We need 360 steered wheel forks a year for an indoor load carrier. Measured from the wheel's axis, the wheel is 250 mm in diameter and 60 mm wide, with a 64 mm hub on an M16 axle bolt; spacers will be cut to suit the fork. Above it stands a 30 mm kingpin of 42CrMo4 steel, centred over the wheel, with a 50 mm collar 4 mm thick that rests on the fork. The kingpin's bearing housing begins 144 mm above the axis, and nothing but the kingpin may reach that. The wheel carries 7 kN, and in bends 2.2 kN sideways at the floor. A steering lever of 10 mm plate, 60 mm wide at its root, joins the fork's top at the rear.

Only 19 mm lie between tyre and bearing housing. They are shared out as 4 mm over the tyre, a 10 mm plate, and 5 mm for the kingpin's collar.

One strip of S355, 110 mm long in the direction of travel, is laser-cut and pressed into a U, so there are no welds at the corners. Beside the collar, the wheel load and the side load together bend the top plate with about 160 MPa.

The U is 84 mm wide inside, 12 mm clear of the tyre each side. With a 12 mm bend radius, 60 mm of the top stay flat, which matches the lever's root. The legs taper from 110 mm to 44 mm and end 28 mm below the axis.

The 16.5 mm axle holes are drilled after pressing, so that they line up. The kingpin's hole is 30.3 mm, and the pin is welded in. Its 42CrMo4 would harden and crack if welded cold, so pin and plate are first heated to about 250 °C, and cool slowly afterwards.

CAD program (CadQuery, mm):

```python
"""Fork, upright over its wheel. z counts from the floor, so the wheel's axis lies at z = 125."""

import cadquery as cq

WHEEL_D = 250
BEND_R = {2: 2, 3: 3, 4: 5, 5: 6, 6: 8, 10: 12}  # inside radius for each thickness
KINGPIN_D = 30
FORK_T, FORK_IN, FORK_L, FORK_TOP = 10, 84, 110, 264

half, r, axle, end = FORK_IN / 2, BEND_R[FORK_T], WHEEL_D / 2, FORK_L / 2
bottom = axle - 28
shoulder = FORK_TOP - FORK_T - r - 32


def arch(width, top):
    """A block from the fork's bottom up to top, ready for its upper edges to be rounded."""
    return (
        cq.Workplane("XY", origin=(0, 0, bottom))
        .box(width, FORK_L, top - bottom, centered=(True, True, False))
        .edges("|Y and >Z")
    )


# The bent sheet, seen from the front
sheet = arch(FORK_IN + 2 * FORK_T, FORK_TOP).fillet(r + FORK_T).cut(
    arch(FORK_IN, FORK_TOP - FORK_T).fillet(r)
)

# The tapered legs, seen from the side
outline = (
    cq.Workplane("YZ")
    .polyline([
        (-end, FORK_TOP), (-end, shoulder), (-22, bottom),
        (22, bottom), (end, shoulder), (end, FORK_TOP),
    ])
    .close()
    .extrude(half + FORK_T, both=True)
    .edges("|X and <Z")
    .fillet(26)
)

result = (
    sheet.intersect(outline)
    .faces(">Z").workplane(origin=(0, 0, 0))
    .hole(KINGPIN_D + 0.3, FORK_T)
    .faces(">X").workplane(origin=(0, 0, axle))
    .hole(16.5)
)
```
